- Task: keep the live power block of a welding torch apart from the earthed, round mount beneath it.
- Datum: the mount's axis, with levels counted forward from its rear face.
- Mount: 54 mm across, ending at 50 mm. Insulated parts begin there.
- Power block: 20 mm wide, its flat underside 29.5 mm from the axis, from 9 mm forward. A plug on its rear end reaches back to 5 mm.
- Surrounding cover: 21.5 mm wide inside at the block's underside, its inner rear wall at 4.3 mm.
- Fixing: glued to the block's underside before the block is mounted.
- Electrical duty: 250 A at welding voltage, with metal dust about.
- No mechanical load beyond handling.
- Annual need: 1,000.

Between the block's underside and the top of the mount there are 2.5 mm. A flat plate 2 mm thick fills most of that and leaves 0.5 mm, so it never has to be forced in.

The plate is 21 mm wide, half a millimetre wider than the block on each side, and clears the cover by about 0.2 mm. It starts at 4.5 mm, which puts insulation under the plug behind the block as well. It runs forward to 50 mm, where the earthed mount ends. Any metal dust that bridges the gap must then go round an edge.

Phenolic laminate insulates and stays flat when the block warms up. The part is a 21 by 45.5 mm rectangle with 1 mm corners, so it is laser-cut from sheet and needs no tool of its own. The charred edges are sanded clean, since carbon conducts.

The part in build123d (millimetres):

```python
"""Block insulator. Shuts the shroud (the surrounding cover) toward the earthed mount.

Drawn flat: x runs across the block and y forward from the mount's rear face.
z = 0 is the face toward the mount, 27.5 mm from its axis; z = 2 lies on the block.
"""

import math
from build123d import *

PLAN = Plane.XY
MOUNT_LENGTH = 50
BANJO_Z = 64
POWER_FOOT = (20, 18)
POWER_BLOCK_REAR = 9
INSULATION = 2


def closed(arcs):
    """The face inside a row of arcs (start, middle, end) that straight lines join."""
    edges = []
    for (a, m, b), (following, _, _) in zip(arcs, arcs[1:] + arcs[:1]):
        if (a - b).length > 1e-6:
            edges.append(Edge.make_three_point_arc(a, m, b))
        if (following - b).length > 1e-6:
            edges.append(Edge.make_line(b, following))
    face = Face(Wire(edges))
    return face if face.normal_at().Z > 0 else -face


def rounded(corners):
    """The face inside corners (u, v[, radius])."""
    points, arcs = [Vector(*c[:2]) for c in corners], []
    for k, (corner, point) in enumerate(zip(corners, points)):
        a, b = ((other - point).normalized() for other in (points[k - 1], points[(k + 1) % len(points)]))
        radius, half = corner[2] if len(corner) > 2 else 0, math.radians(a.get_angle(b)) / 2
        arcs.append((point + a * (radius / math.tan(half)), point + (a + b).normalized() * (radius / math.sin(half) - radius), point + b * (radius / math.tan(half))))
    return closed(arcs)


def oblong(u0, u1, v0, v1, radius=0):
    return rounded([(u0, v0, radius), (u1, v0, radius), (u1, v1, radius), (u0, v1, radius)])


def prism(plane, outline, start, end, mode=Mode.ADD):
    extrude(plane.offset(start) * outline, abs(end - start), dir=plane.z_dir * math.copysign(1, end - start), mode=mode)


def machined(features):
    if features:
        add([shape for feature in features for shape in feature.shapes()], mode=Mode.SUBTRACT)


FOOT_REAR, FOOT_FRONT = (BANJO_Z + side * POWER_FOOT[1] / 2 for side in (-1, 1))
POWER_BLOCK_HALF = POWER_FOOT[0] / 2
SHROUD_ROOM = (-POWER_BLOCK_HALF - 1, POWER_BLOCK_HALF + 1, POWER_BLOCK_REAR - 5, FOOT_FRONT + 1)
BLOCK_INSULATOR = oblong(0.5 + SHROUD_ROOM[0], SHROUD_ROOM[1] - 0.5, SHROUD_ROOM[2] + 0.5, MOUNT_LENGTH, 1)
outline = BLOCK_INSULATOR
start = 0
end = INSULATION
cuts = ()
plane = PLAN

with BuildPart() as piece:
    prism(plane, outline, start, end)
    machined(cuts)

result = piece.part
```
